For the nose wheel of an 85 kg UAV we need a hub between tyre and bearings.

Take the wheel's middle plane as the datum. The foam-filled tyre is 110 mm across and 36 wide. It is stretched over the rim and glued; its beads sit on 58 mm diameter, 26 mm apart over their outer faces, and want flanges of 66 mm. Two sealed 608 bearings, 22 x 7 mm, run on an 8 mm axle. A spacer keeps their inner rings 10 mm apart. The fork is 44 mm wide inside.

The leg bottoms at 650 N. At touchdown the wheel spins up to about 3,800 rpm. It runs through puddles and grit, and is never greased. Make it for 30 aircraft a year, one each.

Everything here is round, and the bearings must line up with each other and with the rim. So the hub is turned from 6061 bar and anodised against the wet.

The two bearing seats are 0.01 mm under 22 mm, a light press that keeps the outer rings from creeping. Between them a 19 mm bore leaves shoulders 10 mm apart, the same as the spacer, so tightening the axle doesn't load the balls sideways. The bearings end flush with the hub's faces, 24 mm apart.

The tyre's seat is 58 mm across and 26 wide, between 3 mm flanges of 66 mm. Overall the hub is 32 mm wide and clears the fork by 6 mm on each side.

The body is solid from bearings to rim and weighs about 175 g. Pockets would save some of that, at the price of a milling step. At 650 N strength is no concern.

CAD program (OpenSCAD, mm):

```openscad
// Nose hub.

$fn = 96;

BEARING_PRESS = 0.01;  // seats are so much under the outer rings

NOSE_SEAT = (22 - BEARING_PRESS) / 2;
NOSE_HUB = [
    [9.5, -5], [NOSE_SEAT, -5], [NOSE_SEAT, -11.5], [11.5, -12],
    [23, -12], [27, -16], [32.5, -16], [33, -15.5], [33, -13], [29, -13],
    [29, 13], [33, 13], [33, 15.5], [32.5, 16], [27, 16], [23, 12],
    [11.5, 12], [NOSE_SEAT, 11.5], [NOSE_SEAT, 5], [9.5, 5]
];

rotate_extrude()
    polygon(NOSE_HUB);
```
